A clamp joins the forearm of a robot to its elbow, and its screws and the gaps between its halves lie open. Cover them against dust and splashing water, and leave a smooth outside for people working next to the arm.

The clamp is 94 mm across and 11.6 mm wide. On each side stands an aluminium shoulder, 96 mm across; the two shoulders are 14 mm apart, with the clamp midway. Neither side moves against the other. The cover has to come off by hand for service, slide over one shoulder and wait on the 75 mm tube behind it. It may stand up to 2 mm above the shoulders. 4,000 a year, one in each arm.

An elastic band needs no fastener and can be pulled aside, so this is a plain ring, compression moulded in NBR.

Its inside is 92.12 mm, 2 % under the clamp, so that it grips. To pass a shoulder it stretches by 96 / 92.12, about 4 %, which a hand can manage. It is moulded 14.4 mm wide for a 14 mm gap. Stretched by 2 % on the clamp, it narrows by about 1 %, to 14.26 mm, and the 0.26 mm left over presses its edges against both shoulders.

The wall is 2.4 mm thick. Fitted, the ring stands about 1.4 mm above the shoulders, and its outer edges are rounded by 0.6 mm so that nothing catches on them.

The part in CadQuery (millimetres):

```python
"""Forearm flat ring."""

import cadquery as cq

FOREARM_CLAMP = dict(rim=72, neck=67, bore=59, throat=52, outside=94, shoulder=96, screws=82, band=97)
BAND_WIDTH = 14.4
BAND_STRETCH = 0.02

seat = FOREARM_CLAMP["outside"]
outside = FOREARM_CLAMP["band"]
width = BAND_WIDTH

inside = seat * (1 - BAND_STRETCH)
ring = (
    cq.Workplane("XY")
    .cylinder(width, outside / 2)
    .edges("%CIRCLE")
    .fillet(0.6)
    .faces(">Z")
    .workplane()
    .hole(inside)
)

result = ring
```
